- A steel anchor carries one prosthetic finger and is buried in poured resin inside a socket. This part holds the anchor in position until the resin has set; afterwards it carries nothing that counts.
- Datum: the axis of the anchor's curved back, which has a radius of 11 mm and is 13 mm wide. The back runs 76° downward from the level of the axis. Above that level it is flat for 7.8 mm.
- Two M2 screws come through the flat 3.4 mm above the axis, 2.7 mm either side of the middle.
- Resin must reach a slot near each side, 4.4 mm from the middle, 1.6 mm wide and 1.9 to 6.5 mm below the axis, and a slot across the flat, 6.1 mm above the axis, 1.6 mm high and 9.6 mm long. A spade 7.4 mm wide runs back from the anchor's lower end.
- The pocket is 13.3 mm wide and runs back from the anchor, rising at 15°. Square to that direction, its floor lies 11.5 mm below the axis and its roof 11.2 mm above it at the anchor; the roof opens by 0.02 mm per mm toward the back.
- The clinic adjusts the part by hand to suit each socket.
- The anchor still has to go through a hardening furnace.
- 800 a year.

The clinic has to bend this part by hand, so I use soft 316 sheet, 0.6 mm thick, and laser-cut it flat. It is rolled to the 11 mm back, where it is brazed on.

Seen from the front it is an X, 13 mm wide, with arms 2.6 mm wide. That reaches both sides of the 13.3 mm pocket while the narrow waist leaves most of the anchor's side slots open for resin. The upper arms stand 3.9 mm or more from the middle line, so the M2 screws pass between them and the slot across the flat is covered only at its ends.

The lower arms follow the curve to the anchor's end at 76°, then run straight on for 4.1 mm, and clear the spade by 0.2 mm a side. If they kept to the curve, they would stay at least 0.5 mm above the pocket's floor. The upper pair bends back through 56°, with a 1 mm inside radius, and runs on for 5 mm. Bent through 75°, along the pocket's rising direction, it would end 1.4 mm below the roof. So all four tips stand 0.1 mm past floor and roof (11.61 against 11.47 mm below the axis, 11.47 against 11.33 mm above it), and press on them once the anchor is pushed in. Where a socket comes out larger or smaller, the clinic bends the arms to suit. No strength is asked of it after the pour, so nothing is thicker than bending by hand allows.

The part in FreeCAD (millimetres):

```python
"""Anchor wings.

The axis of the anchor's curved back runs along Z through x = -17.2, y = 5.2; Z = 0 is the middle.
X points forward, out of the pocket, and Y up along the anchor's flat.
"""

import FreeCAD as App
import Part
from FreeCAD import Vector


def turn(p, degrees):
    return App.Rotation(Vector(0, 0, 1), degrees).multVec(p)


SEAT_CENTRE, SEAT_R = Vector(-17.2, 5.2, 0), 13
SEAT_X = SEAT_CENTRE.x + SEAT_R
ANCHOR_T = 2
WING_T, WING_BEND, WING_KNEE, WING_L, WING_WRAP = 0.6, 1, 11.3, 5, 76  # the wings only set the anchor in its place
WING_FOOT, WING_SPREAD = 4.1, 19  # the lower arms run straight on past the anchor, and the upper ones splay from the pocket's direction, so that all tips press 0.1 mm on floor and roof
WING_HALF, WING_W, WING_WAIST = 6.5, 2.6, 2.5
POCKET_RISE = 15


def across(face, half):
    """A side view, extruded to both sides of the middle plane."""
    return face.translated(Vector(0, 0, -half)).extrude(Vector(0, 0, 2 * half))


def lengthwise(section, x0, x1):
    """A section (y, z), extruded from x0 to x1."""
    points = [Vector(x0, y, z) for y, z in section]
    return Part.Face(Part.makePolygon(points + points[:1])).extrude(Vector(x1 - x0, 0, 0))


def on_seat(degrees, r=SEAT_R):
    """A point on an arc round the anchor's axis, so many degrees below the axis's level; SEAT_R is the radius of the anchor's front."""
    return SEAT_CENTRE + turn(Vector(r, 0, 0), -degrees)


def wings_front():
    """The X of the wings as the screws see it, (y, z)."""
    inner = WING_HALF - WING_W
    half = [(6.2, 0), (7.4, inner), (20, inner), (20, WING_HALF), (7.4, WING_HALF), (WING_WAIST, 2.8), (-2.4, WING_HALF), (-9, WING_HALF), (-9, inner), (-2.4, inner), (0.4, 0)]
    return half + [(y, -z) for y, z in half[-2:0:-1]]


def wings_outline():
    back, knee = SEAT_R - ANCHOR_T, Vector(SEAT_X - ANCHOR_T - WING_T - WING_BEND, WING_KNEE, 0)
    bend = 90 - POCKET_RISE - WING_SPREAD
    edges, tips, feet = [], [], []
    for r, s in ((back, WING_BEND + WING_T), (back - WING_T, WING_BEND)):
        feet.append(SEAT_CENTRE + turn(Vector(r, -WING_FOOT, 0), -WING_WRAP))
        tips.append(knee + turn(Vector(s, WING_L, 0), bend))
        knee_start = knee + Vector(s, 0, 0)
        knee_middle = knee + turn(Vector(s, 0, 0), bend / 2)
        knee_end = knee + turn(Vector(s, 0, 0), bend)
        edges += [
            Part.LineSegment(feet[-1], on_seat(WING_WRAP, r)).toShape(),
            Part.Arc(on_seat(WING_WRAP, r), on_seat(WING_WRAP / 2, r), on_seat(0, r)).toShape(),
            Part.LineSegment(on_seat(0, r), knee_start).toShape(),
            Part.Arc(knee_start, knee_middle, knee_end).toShape(),
            Part.LineSegment(knee_end, tips[-1]).toShape(),
        ]
    edges.append(Part.LineSegment(*tips).toShape())
    edges.append(Part.LineSegment(*feet).toShape())
    return Part.Face(Part.Wire(Part.sortEdges(edges)[0]))


wings = across(wings_outline(), WING_HALF + 1)
wings = wings.common(lengthwise(wings_front(), -30, 0)).removeSplitter()

result = wings
Part.show(result)
```
